All cables from a control cabinet enter a robot at the back of its base. This part closes the opening there and carries the connectors. Datum: the opening's centre; u across, v down.

- Opening: 252 x 138 mm. M6 threads in the rim at (±135, ±76) and (±45, ±76), under a 1 mm gasket.
- Two sockets: flange 140 x 43 mm, body behind it 105 x 32 mm, four M4 screws at ±65, ±16.
- A battery board, 142 x 35 mm, on a lid of 172 x 46 mm with four M4 screws at ±80, ±15. It must come out without disturbing the sockets.
- An M6 earth stud.
- The cables' hoods are screwed to the sockets and pulled off by hand; IP40.
- 300 a year.

Flat, with many openings, this is a laser job in S235, 286 x 166 mm. I make it 4 mm thick so that the M4 screws of sockets and lid have a full diameter of thread and need no nuts.

The layout is the real problem. Side by side, the sockets' outer screws would come 135 mm from the middle, over the solid rim, as the opening ends at 126. So I stagger them, at (-54, -2) and (52, -47), where their flanges pass each other with 2 mm between. All their screws then fall inside the opening.

The battery lid takes the strip below, centred at (0, 46). Its 146 x 38 mm cut-out lets the board through with 2 mm at each end. The free upper corner, at (-100, -48), takes the earth stud's M6 thread. Eight 6.6 mm holes fix the plate to the rim.

CAD program (build123d, mm):

```python
"""Connector plate."""

import math
from dataclasses import dataclass, replace
from build123d import *

def across_x(x, way=1, y=0, z=0):
    return Plane((x, y, z), x_dir=(0, 1, 0), z_dir=(way, 0, 0))


def across_z(z, way=1, x=0, y=0):
    return Plane((x, y, z), x_dir=(1, 0, 0), z_dir=(0, 0, way))


def polar(radius, angle):
    return radius * math.cos(math.radians(angle)), radius * math.sin(math.radians(angle))


def radial(on, radius, angle, height):
    """A face on the rim of something round that stands on a plane."""
    return Plane(on.from_local_coords((*polar(radius, angle), height)), x_dir=on.z_dir, z_dir=on.from_local_coords((*polar(1, angle), 0)) - on.origin)


def circle_of(count, pcd, start=0):
    return tuple(polar(pcd / 2, start + 360 * k / count) for k in range(count))


def corners(u, v):
    return (u, v), (-u, v), (-u, -v), (u, -v)


CLEAR = {3: 3.4, 4: 4.5, 5: 5.5, 6: 6.6, 8: 9, 10: 11, 12: 13.5, 20: 22}
CENTRE = ((0, 0),)
GAUGE_D = 6


@dataclass(frozen=True)
class Holes:
    """Like holes in a face whose normal points out of the metal. kind: drill, tap, fine (tapped 1.5) or ream; head: a counterbore's diameter and depth."""

    face: Plane
    at: tuple
    d: float
    depth: float
    kind: str = "drill"
    through: bool = False
    head: tuple = ()

    def places(self, lift=0):
        return [self.face.location * Pos(u, v, lift) for u, v in self.at]


@dataclass(frozen=True)
class Reducer:
    """The output face is z = 0 and the input side is +z. The case's flange runs from z = front to z = seat."""

    name: str
    kg: float
    ratio: float
    flange: float
    pilot: float
    front: float
    seat: float
    length: float
    output: float
    case_screws: tuple  # size, count, pitch circle
    output_screw: int
    output_at: tuple
    dowel: tuple  # diameter, radius
    crank: tuple = ()  # radius, journal, planet gear
    bore: float = 0

    @property
    def case_at(self):
        return circle_of(*self.case_screws[1:], 180 / self.case_screws[1])

    @property
    def dowel_at(self):
        return ((self.dowel[1], 0),)

    @property
    def output_ring(self):
        """Mean diameter of the O-ring in the output face; a strain wave unit has it inside the screws."""
        return self.output - 10 if self.crank else 2 * self.dowel[1] - 14

    @property
    def output_holes(self):
        return Holes(across_z(0, -1), self.output_at, self.output_screw, 2 * self.output_screw, "tap")


def gauge_hole(face, at=CENTRE, depth=8, through=False):
    """A reamed hole for a gauge's pin."""
    return Holes(face, at, GAUGE_D, depth, "ream", through)


def between_cranks(radius, *angles):
    return tuple(polar(radius, post + angle) for post in (0, 120, 240) for angle in angles)


R1 = Reducer("hollow cycloidal reducer size 120C, 36.75:1, 1176 N m, tilting moment 3920 N m running and 7840 N m momentary", 19.5, 36.75, flange=250, pilot=200, front=26, seat=50, length=76,
             output=170, case_screws=(12, 12, 228), output_screw=12, output_at=between_cranks(68, -27, -9, 9, 27), dowel=(10, 52), crank=(60, 18, 42), bore=64)
CRANK_ANGLES = (60, 180, 300)


@dataclass(frozen=True)
class SpurStage:
    """Pinion, centre wheel and cable tube of a hollow joint. Heights count from the reducer's output face; the motor's flange is at motor"""

    module: float
    pinion: int
    wheel: int
    angle: float  # where the motor stands about the axis
    motor: float
    wheel_at: float
    width: float
    web: float
    hub: float
    screw: int
    pcd: float
    bearing: tuple  # bore, outside, width
    bearing_at: float
    seal: tuple  # on the tube: bore, outside, width
    tube_bore: float
    ring: tuple  # on the tube: the O-ring's cord, its groove's width, and the diameter beside the groove
    collar: tuple  # of the tube: diameter, height, screw, pitch circle
    lead_in: tuple  # of the tube, for the seal's lip: depth and length

    @property
    def centres(self):
        return self.module * (self.pinion + self.wheel) / 2

    @property
    def wheel_holes(self):
        return Holes(across_z(self.web), circle_of(6, self.pcd), CLEAR[self.screw], self.web, through=True)

    @property
    def sleeve_holes(self):
        return Holes(across_z(self.wheel_at), circle_of(6, self.pcd), self.screw, SLEEVE_FLANGE, "tap", True)

    @property
    def seal_floor(self):
        return self.bearing_at + self.bearing[2] + self.seal[2] + 1

    @property
    def collar_seat(self):
        return self.collar[1] + END_PLAY

    @property
    def collar_holes(self):
        return Holes(across_z(0, -1), circle_of(4, self.collar[3], 45), self.collar[2], self.collar[1], "tap", True)


SLEEVE_FLANGE = 9
END_PLAY = 0.2
G1 = SpurStage(2, 30, 96, angle=246, motor=201, wheel_at=138, width=24, web=10, hub=76, screw=6, pcd=92, bearing=(70, 90, 10), bearing_at=171, seal=(60, 80, 8), tube_bore=52,
               ring=(2.5, 3.4, R1.bore - 0.3), collar=(84, 8, 5, 73), lead_in=(2, 7))


def output_bolts(r, face, thick, head=()):
    """Bolt holes for a reducer's output, from the face that it bears on."""
    back = Plane(face.offset(-thick).origin, x_dir=face.x_dir, z_dir=-face.z_dir)
    return Holes(back, r.output_at, CLEAR[r.output_screw], thick, through=True, head=head)


ANCHOR = 218
PAD_Z, WEB_Z, RELIEF = 30, 20, 4
DRUM_R, DRUM_Z, DECK_Z = 152, 143, 117
BOX_X = -350
BOX_Z = 190
BOX_WALL = 9
J1_OUTPUT = across_z(DRUM_Z - 4)
STOP_X = -228
STOP_Z = BOX_Z + 2
STOP_WALL = 20
STOP_DOWEL = (16, 40)
STOP_SCREWS, STOP_DOWELS = tuple((STOP_X + u, v) for u, v in corners(20, 16)), ((STOP_X, -36), (STOP_X, 36))
PANEL = across_x(BOX_X, -1, z=98)  # the base's face round the opening, under the gasket
PANEL_SIZE = (286, 166)
PANEL_T = 4
J1_INLET = radial(Plane.XY, 170, CRANK_ANGLES[0], 127)  # where the grease for the base's reducer goes in
CRANK_PORTS = [polar(R1.crank[0], angle) for angle in CRANK_ANGLES]
BASE_CLAMP_SCREWS = ((-31, 0), (31, 0))
BASE_CLAMP, CLAMP_RIB = Plane((-150, -10, 66), x_dir=(0, 0, 1), z_dir=(-1, 0, 0)), (16, 32, 24)  # on a rib under the deck: thickness, width, lower end
FLOOR = across_z(11, -1)
FLOOR_PCD = 354
FLOOR_POSTS = (0, 120, 240)
J1_GAUGE = -80  # where the gauge holes stand about the axis
FOOT_DOWELS = Holes(across_z(0, -1), ((-172, -ANCHOR), (-172, ANCHOR)), 8, 14, "ream")  # for the dowels under the base
BASE_HOLES = {
    "reducer": output_bolts(R1, J1_OUTPUT, J1_OUTPUT.origin.Z - DECK_Z + 3, (20, 3)),
    "tube": Holes(across_z(DECK_Z - 3, -1), G1.collar_holes.at, CLEAR[G1.collar[2]], J1_OUTPUT.origin.Z - G1.collar_seat - DECK_Z + 3, through=True, head=(10, 3)),
    "grease way": Holes(J1_INLET, CENTRE, 8.5, 108),
    "grease port": Holes(J1_OUTPUT, CRANK_PORTS[:1], 10, 16),
    "grease": Holes(J1_INLET, CENTRE, 10, 13, "tap"),
    "harness": Holes(BASE_CLAMP, BASE_CLAMP_SCREWS, 6, CLAMP_RIB[0], "tap", True),
    "gauge": gauge_hole(radial(Plane.XY, DRUM_R + 1.5, J1_GAUGE, DRUM_Z - 10)),
    "anchor": Holes(across_z(PAD_Z), corners(ANCHOR, ANCHOR), CLEAR[20], PAD_Z, through=True, head=(42, 2)),
    "locating": replace(FOOT_DOWELS, at=FOOT_DOWELS.at[:1]),
    "clamping": Holes(across_z(WEB_Z), ((-95, -200), (-95, 200), (202, 75), (202, -75)), 9, WEB_Z - RELIEF, through=True),  # they hold it on the mill
    "floor": Holes(FLOOR, tuple(polar(FLOOR_PCD / 2, angle) for angle in FLOOR_POSTS), 6, 14, "tap"),
    "stop": Holes(across_z(STOP_Z), STOP_SCREWS, 12, STOP_WALL, "tap", True),
    "stop dowel": Holes(across_z(STOP_Z), STOP_DOWELS, STOP_DOWEL[0], STOP_DOWEL[1] / 2 + 1, "ream"),
    "earth": Holes(across_z(BOX_Z), ((-308, 100),), 6, BOX_WALL, "tap", True),
    "panel": Holes(PANEL, corners(135, 76) + corners(45, 76), 6, 13, "tap"),
}
MAIN_SOCKETS, SOCKET_CUT, SOCKET_SCREWS = ((-54, -2), (52, -47)), (108, 35), corners(65, 16)  # cut-out and screws of size 24 B housings
HATCH_AT = (0, 46)
HATCH_CUT = (146, 38)
HATCH_SCREWS = corners(80, 15)
EARTH_AT = (-100, -48)


def outline(points):
    """A face through corners (u, v), or (u, v, radius) where they are rounded."""
    points = list(points)
    if sum(a[0] * b[1] - a[1] * b[0] for a, b in zip(points, points[1:] + points[:1])) < 0:
        points.reverse()
    with BuildSketch() as sketch:
        Polygon(*(p[:2] for p in points), align=None)
        for u, v, radius in (p for p in points if len(p) > 2):
            fillet(sketch.vertices().sort_by_distance((u, v, 0))[0], radius)
    return sketch.face()


def round_face(d, u=0, v=0):
    return Pos(u, v) * Face(Wire.make_circle(d / 2))


def pierced(face, *openings):
    with BuildSketch() as sketch:
        add(face)
        add(list(openings), mode=Mode.SUBTRACT)
    return sketch.face()


def rounds(d, at):
    return [round_face(d, u, v) for u, v in at]


def oblong(width, height, radius, u=0, v=0):
    return outline([(u + a, v + b, radius) for a, b in corners(width / 2, height / 2)])


def drill(*patterns):
    for h in patterns:
        cutters = [Solid.make_cylinder(d / 2, depth + 0.5, Plane.XY.offset(-depth)) for d, depth in filter(None, ((h.d, h.depth + h.through * 0.5), h.head))]
        for cutter in cutters:
            add([at * cutter for at in h.places()], mode=Mode.SUBTRACT)


def plate(face, thick, *patterns):
    with BuildPart() as piece:
        extrude(face, thick)
        drill(*patterns)
    return piece.part


def shifted(points, *places):
    return tuple((u + a, v + b) for a, b in places for u, v in points)


PANEL_HOLES = {
    "sockets": Holes(across_z(PANEL_T), shifted(SOCKET_SCREWS, *MAIN_SOCKETS), 4, PANEL_T, "tap", True),
    "hatch": Holes(across_z(PANEL_T), shifted(HATCH_SCREWS, HATCH_AT), 4, PANEL_T, "tap", True),
    "earth": Holes(across_z(PANEL_T), (EARTH_AT,), 6, PANEL_T, "tap", True),
}

cuts = [*(oblong(*SOCKET_CUT, 3, *at) for at in MAIN_SOCKETS), oblong(*HATCH_CUT, 3, *HATCH_AT), *rounds(CLEAR[6], BASE_HOLES["panel"].at)]

result = plate(pierced(oblong(*PANEL_SIZE, 6), *cuts), PANEL_T, *PANEL_HOLES.values())
```
